- Driven link of a gripper finger; swings 43.8° from upright.
- Datum: root pivot; z along the link, +x outward.
- Root: 5 mm pin in two flanged bushes, 6 mm outside, 5.5 mm long in the link. The link is 24 mm wide there, to suit its cheeks.
- Tip pivot at z = 65: 4 mm pin, two bushes 5.5 mm outside, 5.25 mm long in the link. A fingertip 12.5 mm wide turns between them, 5 mm in radius about the pin.
- Drive: a coupler, 4 mm thick, pulls with 377 N on a 3 x 12 mm pin at (-11.13, -4.48). The pin is fixed in this link.
- Load at the tip pivot: 60 N outward and 210 N down the link. Rarely, all loads double.
- When upright, a parallel link stands beside it above z = 8.7, its face 7.2 mm from this link's centre line, or 4.7 mm at its root eye (z = 14).
- Low mass matters. 800 a year.

Sixty newtons at the end of 65 mm make this a bending part, and it must stay thin beside its neighbour. I mill it from 7075-T6, 5.5 mm thick with 10.5 mm eyes, which keeps about 2 mm clear of the parallel link.

A 16 mm window saves mass and leaves two rails of 4 mm. At its lower end the stress is 60 x 51 / (8 x 5.5² / 6) = 76 MPa, about 80 with the compression and 160 at double load, far below the alloy's yield. Above the window a 13 mm fork takes the fingertip and leaves 5.5 mm sides for the bushes.

The lever is part of the link, so no joint can slip. It is 12 mm wide, as long as its pin, with a 4.4 mm slot for the coupler. The pin is pressed into a bore reamed 0.02 mm under size. Outline and all three bores are cut in one set-up, because their distances set the finger's motion.

The model, in build123d:

```python
"""Outer link."""

from collections import namedtuple
from math import acos, asin, cos, degrees, radians, sin
from build123d import *

LEAD_IN = 0.3  # chamfer of seams and hole mouths
PRESS = 0.02  # seats of pressed pins are reamed so much under
CORNER_R = 3.5  # milled inside corners
STROKE, LINK_L = 90, 65
SWING = degrees(asin(STROKE / 2 / LINK_L))  # the links stand upright when closed
LINK_W, LINK_T, EYE_R, NECK_R = 24, 5.5, 5.25, 8
WINDOW_W, WINDOW_R = 16, 2.5
OUTER_WINDOW, OUTER_FORK = (14, 46), 53  # from the root
FORK_W = 13
FINGER_EDGE = 0.5  # chamfer of links and fingertips
EYE_BUSH_D = 5.5
BUSH_D = 6
LEVER_L, LEVER_R, LEVER_ROOT, LEVER_SLOT = 12, 3.5, 5.6, 4.7  # level at half stroke
LEVER_X, LEVER_Z = LEVER_L * cos(radians(SWING / 2)), LEVER_L * sin(radians(SWING / 2))
COUPLER_PIN_D = 3
CLEVIS_W, CLEVIS_GAP = 12, 4.4
SCREW_D = 8
LEAD = 1.5
PITCH = {2: 0.4, 2.5: 0.45, 3: 0.5, 4: 0.7, 5: 0.8, 6: 1, SCREW_D: LEAD}
DRILL_POINT = 0.3  # height of a 118 degree point, in diameters
BACK = (0, 1, 0)
Holes = namedtuple("Holes", "kind d depth at way through mouth", defaults=(False, LEAD_IN))
LINK_BORES = [Holes("ream", d, LINK_W, [(0, -LINK_W / 2, z)], BACK, True) for d, z in ((BUSH_D, 0), (EYE_BUSH_D, LINK_L))]
LEVER_BORE = Holes("ream", COUPLER_PIN_D - PRESS, CLEVIS_W, [(-LEVER_X, -CLEVIS_W / 2, -LEVER_Z)], BACK, True)


def pilot(holes):
    """Size and full depth of the drill that goes ahead of a tap or reamer."""
    if holes.kind == "tap":
        pitch = PITCH[holes.d]
        return round(holes.d - pitch, 2), holes.depth + (1.6 if holes.mouth == 0 else 3) * pitch
    if holes.kind == "ream":
        return round(holes.d - 0.2, 1), holes.depth + 0.6
    return holes.d, holes.depth


def far_mouths(holes):
    """The same through holes, seen from their other end."""
    way = Vector(holes.way)
    return holes._replace(at=[tuple(Vector(p) + way * holes.depth) for p in holes.at], way=tuple(-way))


def drill(*sets):
    """Hole feature: cuts each set of holes, with mouth chamfer and drill point, from the part being built."""
    for holes in sets:
        r, (core, deep) = holes.d / 2, pilot(holes)
        section = [(0, 0), (r + holes.mouth, 0), (r, holes.mouth), (r, holes.depth)]
        if holes.through or holes.kind == "flat":
            section += [(0, holes.depth)]
        else:
            section += [(core / 2, holes.depth), (core / 2, deep), (0, deep + DRILL_POINT * core)]
        for mouth in holes.at:
            revolve(Plane(mouth, z_dir=holes.way) * half_section(section), Axis(mouth, holes.way), mode=Mode.SUBTRACT)


def half_section(points):
    """A turned section through (radius, z) points."""
    with BuildSketch(Plane.XZ) as sketch:
        Polygon(*dict.fromkeys(points), align=None)
    return sketch.sketch


def panel(plane, u, v, r=CORNER_R):
    """A rectangle with round corners; u and v are each a centred width or a (from, to) pair."""
    (u0, u1), (v0, v1) = (s if isinstance(s, tuple) else (-s / 2, s / 2) for s in (u, v))
    with BuildSketch(plane) as sketch:
        with Locations(((u0 + u1) / 2, (v0 + v1) / 2)):
            Rectangle(u1 - u0, v1 - v0)
        if r:
            fillet(sketch.vertices(), r)
    return sketch.sketch


def tangent_band(a, ra, b, rb):
    """The corners of the band that joins two circles along their outer tangents."""
    a, b = Vector(a), Vector(b)
    spread = degrees(acos((ra - rb) / (b - a).length))
    left, right = ((b - a).normalized().rotate(Axis.Z, s * spread) for s in (1, -1))
    return [a + left * ra, a + right * ra, b + right * rb, b + left * rb]


def link_outline(lever=False):
    with BuildSketch(Plane.XZ) as sketch:
        Rectangle(LINK_T, LINK_L, align=(Align.CENTER, Align.MIN))
        with Locations((0, 0), (0, LINK_L)):
            Circle(EYE_R)
        if lever:
            Polygon(*tangent_band((0, 0), EYE_R, (-LEVER_X, -LEVER_Z), LEVER_R), align=None)
            with Locations((-LEVER_X, -LEVER_Z)):
                Circle(LEVER_R)
        fillet([v for v in sketch.vertices() if abs(abs(v.X) - LINK_T / 2) < 0.01], NECK_R)
    return sketch.sketch


RUN_OUT = 8


def link_openings(window, fork):
    return [panel(Plane.YZ, WINDOW_W, window, WINDOW_R), panel(Plane.YZ, FORK_W, (fork, LINK_L + RUN_OUT), WINDOW_R)]


with BuildPart() as link:
    extrude(link_outline(lever=True), LINK_W / 2, both=True)
    chamfer(link.faces().filter_by(Axis.Y).edges(), FINGER_EDGE)
    for opening in link_openings(OUTER_WINDOW, OUTER_FORK):
        extrude(opening, EYE_R + 1, both=True, mode=Mode.SUBTRACT)
    with BuildSketch(Plane.YZ.offset(-LEVER_ROOT)):  # the lever is a clevis for the coupler
        Rectangle(LINK_W, 2 * LEVER_L)
        Rectangle(CLEVIS_W, 2 * LEVER_L, mode=Mode.SUBTRACT)
    extrude(amount=-LEVER_L, mode=Mode.SUBTRACT)
    with BuildSketch(Plane((0, 0, 0), x_dir=BACK, z_dir=(-LEVER_X, 0, -LEVER_Z)).offset(LEVER_SLOT)):
        Rectangle(CLEVIS_GAP, LEVER_L)
    extrude(amount=LEVER_L, mode=Mode.SUBTRACT)
    drill(*LINK_BORES, *map(far_mouths, LINK_BORES), LEVER_BORE)

result = link.part
```
